Swinging finger of an air gripper; two face each other, and 8,000 are needed a year.

- Datum: pivot axis and middle plane; x toward the tip, y outward.
- Turns on a 2.97 mm shaft between cheeks 8.1 mm apart, through 22.5 degrees, up to 180 times a minute.
- Heel: carries a roller 5.5 mm across and 4.4 long at x -2, y 5.2, on a needle 2.5 x 7.8 mm. A plate pushes the roller from behind with 41 N.
- Inner drive: a roller 4.47 mm across and 2.4 thick pulls rearward with 41 N, and with about 210 N in shocks. It sits at x -0.3, y -8.0 to -8.2. Once the air is vented, a spring pushes this roller forward with up to 12 N against the notch's front prong, to open the finger. The opposite finger's drive occupies the same spot, so each has half the thickness.
- User's jaws: two M3 threads 7 mm apart; 19 N at x 20.
- Greased pivots, indoor air, -10 to 60 °C.

The drive roller bears directly on this piece and it turns on its own bore, so it has to be hard. Stainless 420 is investment cast with the roller pocket formed, milled and tapped while soft, then hardened and ground.

The inner arm is 2.4 mm thick and starts 0.05 mm above the middle plane. Turned over, the same finger fits the other side, and the arms pass 0.1 mm apart.

The drive roller shifts 0.2 mm, so its 4.5 mm notch is open at the end. The rear prong is 1.55 mm thick. It is weakest in the notch's round end, 1.78 mm thick and 1.7 mm from the load: a 210 N shock puts 357 N mm on 1.27 mm³, or 281 MPa.

The heel pocket is 4.8 mm wide and leaves 1.6 mm walls. Its needle bore is 2.55 mm, a slip fit that puts no strain on hard steel; the cheeks keep the needle in.

The jaw length is milled to 6.2 mm and tapped right through, so jaws bolt on from either side.

The part in FreeCAD (millimetres):

```python
"""Finger."""

import math
import FreeCAD as App
import Part
from FreeCAD import Vector

LEAD = 0.3  # chamfer wherever one piece is put into another
PIVOT_D = 3
PIVOT_SINK = 3.5
JAW_TAP = (3, 0.5, 3.9, 6.2)  # M3, for the user's jaws
FINGER_L, FINGER_T, ROOT_W, TIP_R, FINGER_EDGE = 22.4, 8, 6.6, 1, 0.4
JAW_W, JAW_FROM = 6.2, 6.3
JAW_HOLE_END, JAW_HOLE_PITCH = 4, 7
HEEL_FRONT, HEEL_R, HUB_R = 3, 2.1, 1.5
HEEL_X, HEEL_Y = -2, 5.2  # the side roller's axle
POCKET_R, POCKET_W, POCKET_FILLET = 3.2, 4.8, 0.5
ARM_T, ARM_GAP, ARM_FRONT, ARM_ROOT_R = 2.4, 0.1, 4, 1.2
ARM_PEAK, ARM_END, ARM_NOSE, ARM_FILLET = 9.4, 11.5, 2.8, 0.5
PRONG_END, PRONG_R = 10.5, 0.4
NOTCH_X, NOTCH_Y, NOTCH_W = -0.3, -7.5, 4.5  # takes the centre roller
HUB_REAR = HEEL_X - HEEL_R
JAW_HOLES = [FINGER_L - JAW_HOLE_END - k * JAW_HOLE_PITCH for k in range(2)]
ROLLER_EDGE = 0.15
NEEDLE_D = 2.5
NEEDLE_BORE = NEEDLE_D + 0.05  # a greased slip fit that puts no strain on the hard heel; the body's cheeks shut the needle in


def rounded(corners):
    """A face in XY from corners of (x, y, radius); corners with a radius are square."""
    points = [Vector(x, y, 0) for x, y, _ in corners]
    spans = []
    for i, (_, _, radius) in enumerate(corners):
        at = points[i]
        back = (points[i - 1] - at).normalize()
        ahead = (points[(i + 1) % len(points)] - at).normalize()
        middle = at + (back + ahead) * (radius * (1 - math.sqrt(0.5)))
        spans.append((at + back * radius, middle, at + ahead * radius))
    edges = []
    for i, (start, middle, end) in enumerate(spans):
        last = spans[i - 1][2]
        if last.distanceToPoint(start) > 1e-6:
            edges.append(Part.LineSegment(last, start).toShape())
        if corners[i][2] > 0:
            edges.append(Part.Arc(start, middle, end).toShape())
    return Part.Face(Part.Wire(edges))


def slab(face, half):
    """The face extruded by half to each side of XY."""
    return face.translated(Vector(0, 0, -half)).extrude(Vector(0, 0, 2 * half))


def countersunk(d, point, outward):
    return Part.makeCone(d / 2, 0, d / 2, point, outward * -1)


def finger_outline():
    half, heel = ROOT_W / 2, HEEL_Y + HEEL_R
    return rounded([(FINGER_L, -half, TIP_R), (FINGER_L, half, TIP_R), (HEEL_FRONT, half, HUB_R),
                    (HEEL_FRONT, heel, HUB_R), (HUB_REAR, heel, HEEL_R), (HUB_REAR, -half, HUB_R)])


def arm_outline():
    """The inner arm, before its notch is cut."""
    half = ROOT_W / 2
    return rounded([(ARM_FRONT + ARM_ROOT_R, -half, 0), (ARM_FRONT + ARM_ROOT_R, 0, 0), (HUB_REAR, 0, 0),
                    (HUB_REAR, -PRONG_END, PRONG_R), (NOTCH_X, -PRONG_END, 0), (NOTCH_X, -ARM_END, 0),
                    (ARM_NOSE, -ARM_END, 0), (ARM_FRONT, -ARM_PEAK, 0), (ARM_FRONT, -half, ARM_ROOT_R)])


def notch_outline():
    left, right = NOTCH_X - NOTCH_W / 2, NOTCH_X + NOTCH_W / 2
    start, end = Vector(left, NOTCH_Y, 0), Vector(right, NOTCH_Y, 0)
    arc = Part.Arc(start, Vector(NOTCH_X, NOTCH_Y + NOTCH_W / 2, 0), end).toShape()
    sides = Part.makePolygon([
        end,
        Vector(right, -ARM_END + LEAD, 0),
        Vector(right + LEAD, -ARM_END, 0),
        Vector(right + LEAD, -2 * ARM_END, 0),
        Vector(left - LEAD, -2 * ARM_END, 0),
        Vector(left - LEAD, -PRONG_END, 0),
        Vector(left, -PRONG_END + LEAD, 0),
        start,
    ])
    return Part.Face(Part.Wire([arc] + sides.Edges))


def pocket(reach=4 * POCKET_R):
    """The room for the side roller, open outward and to the rear."""
    front, low = HEEL_X + POCKET_R, HEEL_Y - POCKET_R
    rear, top = front - 4 * POCKET_R, low + reach
    room = slab(rounded([(rear, low, 0), (front, low, POCKET_R), (front, top, 0), (rear, top, 0)]), POCKET_W / 2)
    rims = [e for e in room.Edges
            if abs(e.CenterOfMass.z) > POCKET_W / 2 - 0.01
            and e.CenterOfMass.x > rear + 0.01 and e.CenterOfMass.y < top - 0.01]
    return room.makeFillet(POCKET_FILLET, rims)


def arm():
    """The arm lies above the finger's middle plane, and runs into the hub with a fillet on each side."""
    beside = Part.makeBox(3 * FINGER_L, 2 * FINGER_L, FINGER_T, Vector(-1.5 * FINGER_L, -FINGER_L, ARM_T / 2))
    beside = beside.cut(slab(finger_outline(), 2 * FINGER_T))
    rim = [e for e in beside.Edges
           if abs(e.CenterOfMass.z - ARM_T / 2) < 0.01
           and abs(e.CenterOfMass.x) < 1.2 * FINGER_L and abs(e.CenterOfMass.y) < FINGER_L / 2]
    beside = beside.makeFillet(ARM_FILLET, rim)
    blade = slab(arm_outline(), ARM_T / 2 + ARM_FILLET)
    blade = blade.cut(beside).cut(beside.mirror(Vector(0, 0, 0), Vector(0, 0, 1)))
    return blade.translated(Vector(0, 0, (ARM_GAP + ARM_T) / 2))


finger = slab(finger_outline(), FINGER_T / 2)
finger = finger.makeChamfer(FINGER_EDGE, [e for e in finger.Edges if abs(e.CenterOfMass.z) > FINGER_T / 2 - 0.01])
finger = finger.fuse(arm()).removeSplitter()
finger = finger.cut(slab(notch_outline(), FINGER_T))
finger = finger.cut(pocket())

# The machined faces that the user's jaws are bolted to
for way in (-1, 1):
    middle = way * (JAW_W + ROOT_W) / 2
    finger = finger.cut(Part.makeBox(FINGER_L, ROOT_W, FINGER_T, Vector(JAW_FROM, middle - ROOT_W / 2, -FINGER_T / 2)))

tap_d, _, tap_sink, _ = JAW_TAP
for x in JAW_HOLES:
    finger = finger.cut(Part.makeCylinder(tap_d / 2, 2 * JAW_W, Vector(x, -JAW_W, 0), Vector(0, 1, 0)))
    for way in (-1, 1):
        finger = finger.cut(countersunk(tap_sink, Vector(x, way * JAW_W / 2, 0), Vector(0, way, 0)))

for x, y, bore, sink in ((0, 0, PIVOT_D, PIVOT_SINK),
                         (HEEL_X, HEEL_Y, NEEDLE_BORE, NEEDLE_BORE + 2 * ROLLER_EDGE)):
    finger = finger.cut(Part.makeCylinder(bore / 2, 2 * FINGER_T, Vector(x, y, -FINGER_T)))
    for way in (-1, 1):
        finger = finger.cut(countersunk(sink, Vector(x, y, way * FINGER_T / 2), Vector(0, 0, way)))

result = finger
Part.show(result)
```
